In a machine that loads wine bottles into cages, a two-lane bottle conveyor rests on one cross-member at each side of the welded frame. Design that member. Datum: the middle of its length, on the centre line of the posts.

- It is welded between two 80 mm square posts with 1,290 mm clear between them.
- The conveyor's feet stand on its top, 765 mm above the floor, held by M6 screws on the centre line at -577, -453, -277 and -153 mm.
- Panels, a cabinet and an air tank are screwed to its two sides, flush with the posts, by M6 at -570, -190, 190 and 570 mm, 40 mm below the top.
- One drawing must serve both sides of the frame.
- Load: 1,000 N from the conveyor.
- Hosed-down hall; 40 a year.

Flush sides and a screw line 40 mm below the top point to the posts' own section, 80 x 80 mm, so I saw it from the same S235 hollow section with a 3 mm wall. It is painted after welding.

With all 1,000 N at mid-span the bending moment is 1,000 x 1,290 / 4 = 322,500 N mm. Over a section modulus of about 21,900 mm³ that is 15 MPa, so the wall is not chosen for strength.

A 3 mm wall is too thin to hold an M6 thread. Every screw place is a 9 mm hole for a rivet nut, through one wall only. Both sides carry the same row of four, 380 mm apart, so the beam fits either side of the frame. The four holes in the top are off-centre because the lanes lie toward one end.

A 6.6 mm hole through the bottom wall at mid-length drains the beam. The posts close its ends and its lowest screw holes are at mid-height, so without the drain, hose water that seeps in past the screws can stand over 30 mm deep and rust the bare inside. The bending moment is greatest there, but even three times the stress at the hole's edge is under 50 MPa, against the steel's yield of 235 MPa.

The part in OpenSCAD (millimetres):

```openscad
// Conveyor beam, along z from the middle of its length and section; its top looks toward +y.

$fn = 96;
eps = 0.01;

// Directions across the beam, as angles about z
RIGHT = 0;
BACK = 90;
LEFT = 180;
FRONT = 270;
SIDES = [-1, 1];

function row(count, pitch, middle = 0) =
    [for (k = [0 : count - 1]) middle + (k - (count - 1) / 2) * pitch];

NUT_HOLE = 9;  // for an M6 rivet nut
BEAM_W = 80;   // square section
BEAM_WALL = 3;
MID_Y = 1120;
REAR_Y = 2490;
SHORT_BAY = REAR_Y - MID_Y - BEAM_W;
SHORT_Y = (MID_Y + REAR_Y) / 2;
SHORT_HOLES = row(4, 380);
LANES = [1290, 1590];  // front, rear
LANE_W = 86;
SIDE_FOOT = 19;
DRAIN_D = 6.6;

module rounded_square(w, r) {
    offset(r = r) square(w - 2 * r, center = true);
}

// EN 10219 hollow section along z, about its middle.
module box_tube(w, wall, length) {
    linear_extrude(length, center = true)
        difference() {
            rounded_square(w, 2 * wall);
            rounded_square(w - 2 * wall, wall);
        }
}

// Holes through one wall of the beam, at these places along it.
module wall_holes(d, face, places) {
    for (z = places)
        rotate([0, 0, face])
            translate([BEAM_W / 2 - BEAM_WALL - eps, 0, z])
                rotate([0, 90, 0])
                    cylinder(d = d, h = BEAM_WALL + 2 * eps);
}

difference() {
    box_tube(BEAM_W, BEAM_WALL, SHORT_BAY);
    for (face = [LEFT, RIGHT])
        wall_holes(NUT_HOLE, face, SHORT_HOLES);
    wall_holes(NUT_HOLE, BACK,
        [for (y = LANES, s = SIDES) y - SHORT_Y + s * (LANE_W / 2 + SIDE_FOOT)]);
    wall_holes(DRAIN_D, FRONT, [0]);  // the drain, in the underside
}
```
